Cast robot arms have hand holes on their undersides, through which a fitter reaches cables and lock nuts. Each hole is 60 x 90 mm with 15 mm corners, in the middle of a machined pad of about 100 x 130 mm. Four M5 threads lie at ±39 mm across the short way and ±54 mm along the long way from the hole's centre.

Design the lid. It keeps cardboard dust off the cables and carries no load but its own weight, upside down, on an arm that accelerates hard. Fitters take it off with a hex key and may mix up lids from the three holes of a robot. That makes 450 a year.

With no load to carry, the lid is a flat sheet: 5052 aluminium, 2 mm thick, laser-cut, tumbled and powder-coated. It weighs 96 × 126 × 2 mm³ at 2.7 g/cm³, or 65 g, which four M5 screws hold easily on a moving arm.

At 96 x 126 mm it overlaps the hole by 18 mm all round and stays inside the machined pad, so it lies flat without a gasket. That is enough against dust in dry air.

The 5.5 mm holes sit 9 mm from the edges, and the corners are rounded to 8 mm so that they catch neither sleeves nor cables. The pattern is symmetrical, so any lid fits any hole either way round.

The part in build123d (millimetres):

```python
"""Hatch cover."""

from build123d import *

UP = (0, 0, 1)
DOWN = (0, 0, -1)
ON_BASE = (Align.CENTER, Align.CENTER, Align.MIN)
CLEAR = {3: 3.4, 4: 4.5, 5: 5.5, 6: 6.6, 8: 9, 10: 11, 12: 13.5, 16: 20}
EDGE_BREAK = 0.3  # plates too large for the tumbler have their cut edges broken at the bench


def grid(xs, ys):
    return [(x, y) for x in xs for y in ys]


def both(size):
    return -size, size


def at_z(z, points):
    return [(x, y, z) for x, y in points]


HATCH_COVER = (96, 126, 2)
HATCH_SCREWS = grid(both(39), both(54))


def facing(points, way=UP):
    return [Plane(point, z_dir=way).location for point in points]


def holes(points, diameter, depth, way=DOWN):
    with Locations(*facing(points, way)):
        Cylinder(diameter / 2, depth, align=ON_BASE, mode=Mode.SUBTRACT)


def break_edges():
    """Round both faces of a plate, before its screw holes go in."""
    chamfer(edges().filter_by(Plane.XY), EDGE_BREAK)


size = HATCH_COVER
screws = HATCH_SCREWS
screw = 5
large = False

with BuildPart() as plate:
    with BuildSketch():
        RectangleRounded(*size[:2], 8)
    extrude(amount=size[2])
    if large:
        break_edges()
    holes(at_z(size[2], screws), CLEAR[screw], size[2])

result = plate.part
```
